- One plate for a robot's electronics, bolted across two frame posts and reached from behind. 20 a year, indoors.
- Datum: y = 0 midway between the posts, z = 0 at the lower fixing screws, on the posts' rear faces.
- Fixings: M5 at y ±110, z 0 and 410. Behind them the tower's side covers reach in to about y ±87, so these covers come off before the plate does.
- Washers 15 across already sit on the posts at y ±110, z -50 and 450.
- Cover ribs cross the plate's plane: outside y ±122 at z -40, and outside y ±98 at z 510.
- Ten units, 3.4 kg together, each on two M4 screws at opposite corners: bodies 150 × 100, 150 × 84, 120 × 70, 72 × 100, 60 × 70, 45 × 100, two of 54 × 100 and two of 45 × 58. Feet stand 10 beyond each body's top and bottom.
- Two circuit boards, 130 × 90 and 130 × 80, each on six M3 standoffs.

All units should come out as one wired assembly, so a single flat plate carries them. It is cut by laser from 4.76 mm 5052. That thickness gives the M4 screws more than one diameter of thread, so the 20 unit holes are tapped directly and need no nuts behind the plate. Twelve 4.2 mm holes take pressed-in standoffs for the boards. With the 130 × 80 board flush with the narrowed plate's edge, one of them would lie only 5 mm from that edge, and an M3 standoff needs about 6 if the edge is not to bulge. So this board stands 1 mm further in, with its holes at y -91, -31 and 29. That leaves 2 mm between it and the 60 × 70 unit.

The neighbours shape the outline. The plate is 240 wide up to z 435, 2 mm inside the lower rib. Above that it narrows to 194, which clears the upper washers and passes the upper rib with 1 mm on each side. It runs from z -74 to 570, enough for all the units in one layer.

Two rounded notches, 17 high, clear the washers at z -50, so the plate lies flat on the posts. Four 5.5 mm holes take the M5 screws. The metal is left bare.

The model, in build123d:

```python
"""Electronics plate, drawn lying flat.

x is the brief's y; y is the height above the floor, 640 at the brief's z = 0; z = 0 is the face that lies on the posts.
"""

import math
from build123d import *

UP = (0, 0, 1)
SIDES = (1, -1)  # the robot's right, its left
CUT = Mode.SUBTRACT
CLEAR = {3: 3.4, 4: 4.5, 5: 5.5, 6: 6.6, 8: 8.4}
PROFILE = 20
POST_Y = 110
SIDE_Z = (470, 590, 1090)
PLATE_T, PLATE_SPAN, PLATE_HALF, PLATE_NECK, PLATE_SCREWS = 4.76, (566, 1210), 120, (97, 1075), (640, 1050)
MODULES = {
    "Wheel driver": ((120, 70, 30), {"right": (45, -24), "left": (-45, -24), "power": (45, 24), "link": (-45, 24), "brakes": (15, 10), "speed": (-15, 10)}),
    "Contactor": ((45, 58, 49), {"in": (-12, -20), "out": (-12, 20), "coil": (12, 0)}),
    "Converter": ((60, 70, 26), {"power": (20, -24), "computer": (-20, -24), "scanner": (0, 2), "controller": (-20, 12), "reader": (-5, 26)}),
    "Safety relay": ((45, 100, 40), {"power": (12, -30), "first": (-12, -24), "second": (12, -17), "brakes": (-12, -11), "bumper": (12, -4), "tail bumper": (-12, 2),
                                    "button": (12, 9), "reset": (-12, 15), "charger": (12, 22), "status": (-12, 28), "scanner": (12, 35), "release": (-12, 41), "speed": (12, -43)}),
    "Lift driver": ((72, 100, 30), {"power": (20, -38), "motor": (-20, 0), "step": (-20, 38)}),
    "Arm driver": ((54, 100, 24), {"power": (-12, -38), "motor": (-14, 16), "step": (14, 38)}),
    "Computer": ((150, 100, 36), {"power": (50, 38), "wheels": (-30, -38), "scanner": (60, -38), "tail scanner": (25, -25), "controller": (0, 38), "reader": (-45, 26)}),
    "Reader": ((150, 84, 26), {"power": (45, -30), "link": (-45, -30), "upper": (32, 30), "lower": (52, 30)}),
}
UNITS = {
    "Wheel driver": ("Wheel driver", -30, 617), "First contactor": ("Contactor", 62, 617), "Second contactor": ("Contactor", 62, 711),
    "Lift driver": ("Lift driver", -56, 820), "Upper driver": ("Arm driver", 10, 820), "Lower driver": ("Arm driver", 67, 820),
    "Computer": ("Computer", -24, 944), "Safety relay": ("Safety relay", 76, 944), "Converter": ("Converter", 66, 1053), "Reader": ("Reader", 0, 1154),
}
BOARDS = {
    "Power board": ((130, 90), (-28, 711), {"battery": (-50, 0), "isolator": (-30, 16), "contactors": (-2, 6), "charge": (-50, -30), "sense": (-31, -40), "logic": (-12, -36),
                                            "safety": (14, -39), "wheels": (50, -26), "lift": (50, -8), "upper": (50, 10), "lower": (50, 28)}),
    # 1 inside the narrowed plate's edge, so that the standoffs keep 6 from it
    "Gap controller": ((130, 80), (-31, 1053), {"power": (44, -34), "link": (20, -34), "sense": (-16, -34), "lift": (-40, -34), "upper": (-58, -18), "lower": (58, -18),
                                                "switches": (-58, 4), "status": (58, 2), "light 1": (58, 18), "light 2": (-58, 22), "light 3": (-44, 34), "rope": (-18, 34),
                                                "upper sensors": (18, 34), "lower sensors": (42, 34)}),
}
BOARD_EDGE = 5


def module_screws(name):
    width, height, _ = MODULES[name][0]
    return [(s * (width / 2 - 10), s * (height / 2 + 5)) for s in SIDES]


def board_screws(name):
    width, height = BOARDS[name][0]
    return [(k * (width / 2 - BOARD_EDGE), s * (height / 2 - BOARD_EDGE)) for k in (-1, 0, 1) for s in SIDES]


def at(point, way=UP, x=None):
    """A place whose z points along way."""
    return Plane(point, x_dir=x, z_dir=way).location


def outline(points, plane=Plane.XY):
    """A sketch through corners (u, v) or (u, v, radius)."""
    if sum(a[0] * b[1] - b[0] * a[1] for a, b in zip(points, [*points[1:], points[0]])) < 0:
        points = points[::-1]
    face = Face(Wire.make_polygon([p[:2] for p in points]))
    for u, v, radius in (p for p in points if len(p) > 2 and p[2]):
        face = face.fillet_2d(radius, [min(face.vertices(), key=lambda c: math.hypot(c.X - u, c.Y - v))])
    return plane * face


def oblong(u, v, radius=0, plane=Plane.XY):
    return outline([(u[0], v[0], radius), (u[1], v[0], radius), (u[1], v[1], radius), (u[0], v[1], radius)], plane)


def centred(size):
    return -size / 2, size / 2


def rounds(points, d, length, way=UP, mode=Mode.ADD):
    with Locations(*(at(p, way) for p in points)):
        Cylinder(d / 2, length, align=(Align.CENTER, Align.CENTER, Align.MIN), mode=mode)


def drill(points, d, depth, way=UP):
    rounds(points, d, depth, way, CUT)


def slots(points, length, width, depth, plane=Plane.XY, turn=0):
    with BuildSketch(plane) as sketch:
        with Locations(*points):
            SlotOverall(length, width, rotation=turn)
    extrude(sketch.sketch, depth, mode=CUT)


with BuildPart() as plate:
    extrude(oblong(centred(2 * PLATE_HALF), (PLATE_SPAN[0], PLATE_NECK[1]), 5), PLATE_T)
    extrude(oblong(centred(2 * PLATE_NECK[0]), PLATE_SPAN, 5), PLATE_T)
    drill([(s * POST_Y, v) for s in SIDES for v in PLATE_SCREWS], CLEAR[5], PLATE_T)
    slots([(s * PLATE_HALF, SIDE_Z[1]) for s in SIDES], PROFILE + 17, 17, PLATE_T)  # clear of the lower washers on the posts
    drill([(u + a, v + b) for name, u, v in UNITS.values() for a, b in module_screws(name)], 4, PLATE_T)
    drill([(u + a, v + b) for name, (_, (u, v), _) in BOARDS.items() for a, b in board_screws(name)], 4.2, PLATE_T)

result = plate.part
```
